A strain wave gear has to be held in the cast aluminium cheek of a robot's elbow. The moving link already stands between the cheeks when the gear goes in, so gear and holder are pushed in from outside as one unit.

- Cheek: 12 mm thick, bore 82 mm, flat outer face.
- Gear: flange 80 mm across, with a 50 mm pilot 2.5 mm high and eight 3.4 mm holes on a 74 mm circle. Its mounting face lies 6 mm inside the cheek's outer face, and its screws come from the far side.
- A belt pulley starts 12 mm behind the gear's mounting face.
- The belt motor's plate lies on the cheek's outer face too, its near corner 52.1 mm from the bore's axis. Its slots let it slide 1.5 mm toward the bore, to slacken the belt.
- Torque: 68 N m from the drive, about 150 N m for a moment in a crash.
- The gear must sit true to the bore. One in each of 400 arms a year.

The gear's flange is smaller than the bore it goes through, so a stepped ring has to bridge the two. Everything about it is round, and it is turned from C45 hollow bar.

A spigot of 81.96 mm centres it in the 82 mm bore with 0.04 mm of play. It is 6 mm long, which puts the gear's face at the depth asked. A flange 102 mm across and 5 mm thick lies on the cheek. The whole is 11 mm thick and ends 1 mm short of the pulley.

A flange of 104 mm would stop the motor's plate after 0.1 mm, and the belt could not be slackened to go on. At 102 mm the plate slides 1.1 of its 1.5 mm, which gives the belt 2 mm of slack, and the heads of the M4 screws, which reach out to 101 mm, still bear fully.

The 50 mm bore takes the gear's pilot. Eight M3 threads go right through the 11 mm, and steel holds them better than the casting would. Six M4 screws on a 94 mm circle fix the flange; at 150 N m each carries 150 / (6 × 0.047) = 530 N.

The model, in FreeCAD:

```python
"""Elbow gear carrier."""

import math
import FreeCAD as App
import Part
from FreeCAD import Vector

LEAD_IN = 0.5
PLAY = 0.04
CLEAR = {2.5: 2.9, 3: 3.4, 4: 4.5, 5: 5.5, 6: 6.6, 8: 9}

# Gear 17
GEAR_CIRCLE = 74
GEAR_COUNT = 8
GEAR_SCREW = 3
GEAR_PILOT = 50

# the carrier's seat in the cheek
CHEEK_BORE = 82
CHEEK_D = 102  # a flange of 102 lets the motor's plate slide in by 1.1, to slacken the belt
CHEEK_T = 5
CHEEK_SPIGOT = 6
CHEEK_CIRCLE = 94
CHEEK_COUNT = 6
CHEEK_SCREW = 4


def polar(r, angle, centre=(0, 0)):
    return centre[0] + r * math.cos(math.radians(angle)), centre[1] + r * math.sin(math.radians(angle))


def ring(d, count, start=0):
    return [polar(d / 2, start + 360 * k / count) for k in range(count)]


def turned(profile):
    """Revolves (diameter, z) points about Z."""
    points = [Vector(d / 2, 0, z) for d, z in profile]
    face = Part.Face(Part.makePolygon(points + points[:1]))
    return face.revolve(Vector(0, 0, 0), Vector(0, 0, 1), 360)


def drilled(points, d, top, depth):
    """Cylinders for through holes, from 0.3 above the top to 0.3 below the depth."""
    return [Part.makeCylinder(d / 2, depth + 0.6, Vector(x, y, top - depth - 0.3)) for x, y in points]


def chamfered(profile, size=LEAD_IN):
    """(diameter, z) points of a turned piece; a point with a third entry is a corner with a lead-in chamfer."""
    out = []
    for before, point, after in zip(profile[-1:] + profile, profile, profile[1:] + profile[:1]):
        for other in (before, after) if len(point) > 2 else ():
            run = math.hypot((other[0] - point[0]) / 2, other[1] - point[1])
            out.append(tuple(p + (q - p) * size / run for p, q in zip(point[:2], other)))
        out += [point] if len(point) == 2 else []
    return out


C = "chamfer"


def carrier_profile():
    """(diameter, z) points. z = 0 is the gear's mounting face, and Z runs from there into the gear; the cheek's outer face is at z = -CHEEK_SPIGOT."""
    back = -CHEEK_SPIGOT - CHEEK_T
    seat = CHEEK_BORE - PLAY
    return chamfered([
        (GEAR_PILOT, back, C),
        (CHEEK_D, back, C),
        (CHEEK_D, -CHEEK_SPIGOT, C),
        (seat, -CHEEK_SPIGOT),
        (seat, 0, C),
        (GEAR_PILOT, 0, C),
    ])


gear_screws = drilled(ring(GEAR_CIRCLE, GEAR_COUNT), GEAR_SCREW, 0, CHEEK_SPIGOT + CHEEK_T)
cheek_screws = drilled(ring(CHEEK_CIRCLE, CHEEK_COUNT), CLEAR[CHEEK_SCREW], -CHEEK_SPIGOT, CHEEK_T)

carrier = turned(carrier_profile())
carrier = carrier.cut(gear_screws + cheek_screws)

result = carrier
Part.show(result)
```
